Battery bays in a toy and its transmitter need a plate that joins two neighbouring AA cells in series. There are three per set, so 300,000 a year.

Heights are from the door's seat, in mm. The cells' axes lie at 7.6 and are 14.9 apart. The plate goes into a slot in the ABS wall, from the door's side. The slot starts at 3.8. At that mouth it is 0.8 deep and 26.5 wide, and it narrows evenly to 0.56 and 26.2 at the bay's ceiling, at 15.1. Nothing else holds the plate.

One cell's nub presses on it directly. For the other, a 4.8 wide steel spring is soldered on, which pushes with about 4 N. The current is 1 A in driving and 2.4 A for moments. Damp hands and leaking cells must not spoil the contact soon.

A flat blank is enough, so I stamp it from 0.5 mm brass strip and plate it with nickel, which resists corrosion and takes solder. Brass carries the current with ease: 14.9 mm of a 0.5 x 10.2 section has about 0.2 milliohm, so 2.4 A loses half a millivolt.

The plate is 25.9 mm wide and stands from 3.8 to 14 in height. That covers both cells' axes, with room for the spring's foot all round.

It must hold itself, so each edge has a barb 0.3 mm high. The barb's long slope faces the way in, and its steep side faces the door. At its height the slot is about 26.3 wide and the barbs measure 26.5, so each bites 0.1 mm into the plastic. The leading corners are rounded 1.5 mm, to find the slot.

CAD program (build123d, mm):

```python
"""Bridge contact, drawn lying flat: y is the height from the door's seat, z the thickness."""

import math
from build123d import *

CELL_PITCH = 14.9
CONTACT_T, CONTACT_W, CONTACT_Z, CONTACT_TAB, BARB = 0.5, 11, (3.8, 14), (2.5, 20), 0.3


def outline(corners, inset=0):
    """The face within the corners, moved inward by inset."""
    points = [Vector(*corner[:2]) for corner in corners]
    hand = math.copysign(1, sum(a.cross(b).Z for a, b in zip(points, points[1:] + points[:1])))
    pieces = []
    for k, point in enumerate(points):
        come, go = (point - points[k - 1]).normalized(), (points[(k + 1) % len(points)] - point).normalized()
        bend = math.atan2(come.cross(go).Z, come.dot(go))
        point += Vector(-come.Y - go.Y, come.X + go.X) * (hand * inset / (1 + come.dot(go)))
        radius = corners[k][2] if len(corners[k]) > 2 else 0
        radius = radius and max(radius - inset * math.copysign(1, hand * bend), 0.6 if inset > 0.5 else 0.2)
        reach = radius * math.tan(abs(bend) / 2)
        crown = point + (go - come).normalized() * radius * (1 / math.cos(bend / 2) - 1) if radius else None
        pieces.append((point - come * reach, crown, point + go * reach))
    return joined(pieces if hand > 0 else [piece[::-1] for piece in pieces[::-1]])


def joined(pieces):
    """The face within arcs (start, crown, end) and sharp corners, joined by straight lines."""
    edges = []
    for (start, crown, end), following in zip(pieces, pieces[1:] + pieces[:1]):
        if crown is not None:
            edges.append(Edge.make_three_point_arc(start, crown, end))
        if (following[0] - end).length > 1e-6:
            edges.append(Edge.make_line(end, following[0]))
    return Face(Wire(edges))


def contact_outline(width):
    low, high = CONTACT_Z
    tab, top = CONTACT_TAB[0] / 2, CONTACT_TAB[1]
    lug = [(tab, high, 0.4), (tab, top, 1), (-tab, top, 1), (-tab, high, 0.4)] if width == CONTACT_W else []
    edge = [(width / 2, low, 0.5), (width / 2, high - 3.5), (width / 2 + BARB, high - 3.2), (width / 2, high - 1.7), (width / 2, high, 1.5)]  # the barb bites 0.1 into the slot
    return [*edge, *lug, *((-u, *rest) for u, *rest in edge[::-1])]


width = CONTACT_W + CELL_PITCH

with BuildPart() as contact:
    extrude(outline(contact_outline(width)), CONTACT_T, dir=(0, 0, 1))

result = contact.part
```
